Please design the axle that holds a roller on the end of a switch lever. Datum is the lever's rear face at its tip. The lever is aluminium, 4 mm thick there, with a 5.05 mm drilled hole. The roller runs behind it; its hub is 11 mm long and 12.6 mm across, with a bore of 8.23 mm at the narrowest. It must spin freely with about half a millimetre of end play and never come off.

A dog can push across the roller's middle with 150 N. The switch works outdoors from −25 to +70 °C and should last 10 million strokes without care. We need 20,000 a year, fitted once and not taken apart.

An axle that is fitted once needs no thread or clip, so it is a headed rivet with a bearing shank. Stainless steel 304 resists the weather, and cold heading forms the steps without cutting.

The shank is 8 mm across and 11.6 mm long between head and shoulder. The shoulder sits on the lever, so riveting can't pinch the roller: 0.6 mm of end play remains. The 13 mm head covers the roller's hub.

The tail is 5 mm across. At the shoulder, 150 N × 5.8 mm on a 5 mm section gives 870 / 12.3 = 71 MPa. A 3 mm bore, 3 mm deep from the lever's front face, leaves a thin wall that rolls over into a 7 mm rim.

The model, in OpenSCAD:

```openscad
// Roller pin.

$fn = 96;

LEVER_T = 4;
PIN_D = 8;
PIN_L = 11.6;
PIN_HEAD_D = 13;
PIN_HEAD_H = 2;
PIN_HEAD_R = 0.4;
TAIL_D = 5;
TAIL_BORE = 3;
TAIL_HOLLOW = 3;
CURL_D = 7;
CURL_H = 1;
CURL_R = 0.8;

eps = 0.01;

function arc(centre, r, from, to, steps = $fn / 4) =
    [for (i = [0 : steps])
        let (a = from + (to - from) * i / steps)
        centre + r * [cos(a), sin(a)]];

// Half sections: x is the radius, y the height.

// About its shoulder, with a hollow tail of this length.
module pin_blank(tail) {
    difference() {
        union() {
            // head
            translate([0, -PIN_L - PIN_HEAD_H])
                hull() {
                    square([PIN_HEAD_D / 2 - PIN_HEAD_R, PIN_HEAD_H]);
                    for (y = [PIN_HEAD_R, PIN_HEAD_H - PIN_HEAD_R])
                        translate([PIN_HEAD_D / 2 - PIN_HEAD_R, y])
                            circle(r = PIN_HEAD_R);
                }
            // shank
            translate([0, -PIN_L])
                square([PIN_D / 2, PIN_L]);
            // stem
            square([TAIL_D / 2, tail]);
        }
        // bore
        translate([-eps, LEVER_T - TAIL_HOLLOW])
            square([TAIL_BORE / 2 + eps, tail]);
    }
}

// the tail, rolled over
module curl() {
    y = LEVER_T + CURL_H - CURL_R;
    polygon(concat(
        [[TAIL_BORE / 2, LEVER_T], [CURL_D / 2, LEVER_T]],
        arc([CURL_D / 2 - CURL_R, y], CURL_R, 0, 90),
        arc([TAIL_BORE / 2 + CURL_R, y], CURL_R, 90, 180)
    ));
}

module pin() {
    rotate_extrude()
        union() {
            pin_blank(LEVER_T);
            curl();
        }
}

pin();
```
